This part joins a drone's drive unit to the end of its arm. Take x outward along the tube, z up, and the origin under the rotor's axis.

- Arm tube: 30 mm outside, ending at x = 14, with a 2.5 mm pin hole in its +y wall at x = -6. Power leads come out of its end.
- Controller box on top: flat underside at z = 17.5, 46 mm wide, held by four M3 cap screws from below at x = ±18.5, y = ±19.5. Its lead opening is 14 x 20 mm, centred at x = 22, and is sealed round the leads. A rubber bung shuts the tube.
- Lamp cap on the outer end, x = 37: two M3 screws at y = ±4.5, z = -22.
- Nozzle plate underneath, z = -27: two M3 screws at (-11, 4.5) and (11, -4.5).
- Nozzle hose: 6 mm outside, coming from under the tube and down past x = -30, z = -34.

The rotor lifts 82 N and twists with 2.5 N m about z. A nozzle rod that strikes the crop tries to roll the unit round the tube. Expect spray mist. We need 1,800 a year.

The box and the nozzle plate mount on flat faces parallel to the tube, so one section serves the whole length: a ring, a web up to a 46 mm flange, and a 16 mm lug below. At 1,800 a year an extruded 6061 bar saves most of the milling. I saw it with a little stock and face it to 75 mm. The lug is then cut back to x = -28, which lets the nozzle hose pass.

The 27 mm extruded hole is bored to 30.1 for 52 mm, up to x = 14, which leaves a shoulder for the tube and a ring wall of 2.45 mm. A 1.5 mm slit through the lug and three M3 screws close the grip. Only the two at x = -20 and 0 stand over the tube, so count the grip on those; the third, at x = 20, is 6 mm past the tube's end, where nothing inside stops the slit from closing. It is tightened last and only until its head seats, or it would draw the lamp cap's two threads together. A 2.5 mm spring pin at x = -6 sets the angle and resists rolling.

The lead opening starts at x = 15, just past the tube's end, so the leads turn straight up into the box. The flange is 2.5 mm thick, with 6.4 mm clearances cut under it for the box screws' heads. The two at x = -18.5 also nick the sides of the ring and leave 16.3 - 15.05 = 1.25 mm of wall there, over a width of 5 mm. That is the ring's thinnest spot, so look there first for cracks. The nozzle plate's threads stand either side of the slit and between the pinch screws.

Spray mist pits bare 6061, worst of all beside steel screws, so the part is anodised after machining, about 0.01 mm thick, and sealed. Half of that grows outward: the 30.1 mm bore closes to 30.09, which the tube still enters, and the M3 threads lose 4 x 0.005 = 0.02 mm of pitch diameter. That is all the play a 6g screw is sure of, so I have them tapped to 6G, which is 0.02 mm wider.

CAD program (OpenSCAD, mm):

```openscad
// Motor clamp. Sizes are before anodising.

$fn = 96;
eps = 0.01;

PITCH = [[2.5, 0.45], [3, 0.5], [4, 0.7], [5, 0.8]];
CLEAR = [[2.5, 2.7], [3, 3.4], [4, 4.5], [5, 5.5]];
TAP_RUNOUT = 1.5;
LEAD_IN = 0.5;
CLAMP_PLAY = 0.1;
TUBE_D = 30;
TUBE_SEAT_D = TUBE_D + CLAMP_PLAY;
SLIT = 1.5;
MOUNT_X0 = -38;
MOUNT_X1 = 37;
MOUNT_D = 35;
MOUNT_BORE = 27;
TUBE_END_X = 14;
MOUNT_TOP = 17.5;
FLANGE_T = 2.5;
WEB_W = 26;
MOUNT_EAR_W = 16;
MOUNT_EAR_Z = -27;
MOUNT_EAR_X0 = -28;
MOUNT_SCREW_Z = -22;
MOUNT_SCREW_XS = [-20, 0, 20];
SIGHT_XS = [-6, 6, 31];
SIGHT_D = 2.5;
KEY_GROOVE_D = 6.4;
MOUNT_THREAD = 6;
WAY_X = 22;
WAY_L = 14;
WAY_W = 20;
WAY_CORNER = 4;
BOX_W = 46;
BOX_SCREW_X = 18.5;
BOX_SCREW_Y = 19.5;
LAMP_SCREW_Y = 4.5;
BOOT_SCREWS = [[-11, 4.5], [11, -4.5]];
SIDES = [-1, 1];
BOX_HOLES = [for (u = SIDES, s = SIDES) [u * BOX_SCREW_X, s * BOX_SCREW_Y]];

// Rotations that point a tool's z axis along each direction.
UP = [0, 0, 0];
DOWN = [180, 0, 0];
PLUS_X = [0, 90, 0];
MINUS_X = [0, -90, 0];
PLUS_Y = [-90, 0, 0];
MINUS_Y = [90, 0, 0];

function at(points, z) = [for (p = points) [p[0], p[1], z]];

module bore(d, depth, points, along = DOWN) {
    for (p = points)
        translate(p) rotate(along)
            translate([0, 0, -eps]) cylinder(d = d, h = depth + eps);
}

module blind_thread(d, depth, points, along = DOWN) {
    bore(d, depth, points, along);
    bore(d - lookup(d, PITCH), depth + TAP_RUNOUT, points, along);
}

// A 90 degree mouth, d across at the face.
module countersink(d, depth, points, along = DOWN) {
    for (p = points)
        translate(p) rotate(along)
            translate([0, 0, -eps])
                cylinder(r1 = d / 2 + eps, r2 = d / 2 - depth, h = depth + eps);
}

module mount_section() {
    difference() {
        union() {
            translate([-WEB_W / 2, 0]) square([WEB_W, MOUNT_TOP]);
            translate([-BOX_W / 2, MOUNT_TOP - FLANGE_T]) square([BOX_W, FLANGE_T]);
            translate([-MOUNT_EAR_W / 2, MOUNT_EAR_Z]) square([MOUNT_EAR_W, -MOUNT_EAR_Z]);
            circle(d = MOUNT_D);
        }
        circle(d = MOUNT_BORE);
    }
}

module cable_way() {
    translate([WAY_X, 0])
        offset(r = WAY_CORNER)
            square([WAY_L - 2 * WAY_CORNER, WAY_W - 2 * WAY_CORNER], center = true);
}

length = MOUNT_X1 - MOUNT_X0;
pinch = [for (x = MOUNT_SCREW_XS) [x, 0, MOUNT_SCREW_Z]];

difference() {
    translate([MOUNT_X0, 0, 0]) rotate([90, 0, 90])
        linear_extrude(length) mount_section();

    bore(TUBE_SEAT_D, TUBE_END_X - MOUNT_X0, [[MOUNT_X0, 0, 0]], PLUS_X);
    countersink(TUBE_SEAT_D + 2 * LEAD_IN, LEAD_IN, [[MOUNT_X0, 0, 0]], PLUS_X);

    // Ear set back from the tube end
    translate([MOUNT_X0 - eps, -MOUNT_EAR_W / 2 - eps, MOUNT_EAR_Z - eps])
        cube([MOUNT_EAR_X0 - MOUNT_X0 + eps, MOUNT_EAR_W + 2 * eps, -MOUNT_EAR_Z - MOUNT_D / 2 + eps]);
    // Clamping slit
    translate([MOUNT_X0 - eps, -SLIT / 2, MOUNT_EAR_Z - eps])
        cube([length + 2 * eps, SLIT, -MOUNT_EAR_Z + eps]);

    linear_extrude(MOUNT_TOP + eps) cable_way();

    bore(lookup(3, CLEAR), FLANGE_T + eps, at(BOX_HOLES, MOUNT_TOP));
    // Key grooves run down the tube wall, just clear of the flange
    bore(KEY_GROOVE_D, MOUNT_D, at(BOX_HOLES, MOUNT_TOP - FLANGE_T - 2 * eps));

    bore(lookup(3, CLEAR), MOUNT_EAR_W, pinch, PLUS_Y);
    bore(3, MOUNT_EAR_W, pinch, MINUS_Y);
    bore(SIGHT_D, BOX_W, [for (x = SIGHT_XS) [x, -BOX_W / 2, 0]], PLUS_Y);
    blind_thread(3, MOUNT_THREAD, at(BOOT_SCREWS, MOUNT_EAR_Z), UP);
    blind_thread(3, MOUNT_THREAD, [for (s = SIDES) [MOUNT_X1, s * LAMP_SCREW_Y, MOUNT_SCREW_Z]], MINUS_X);
}
```
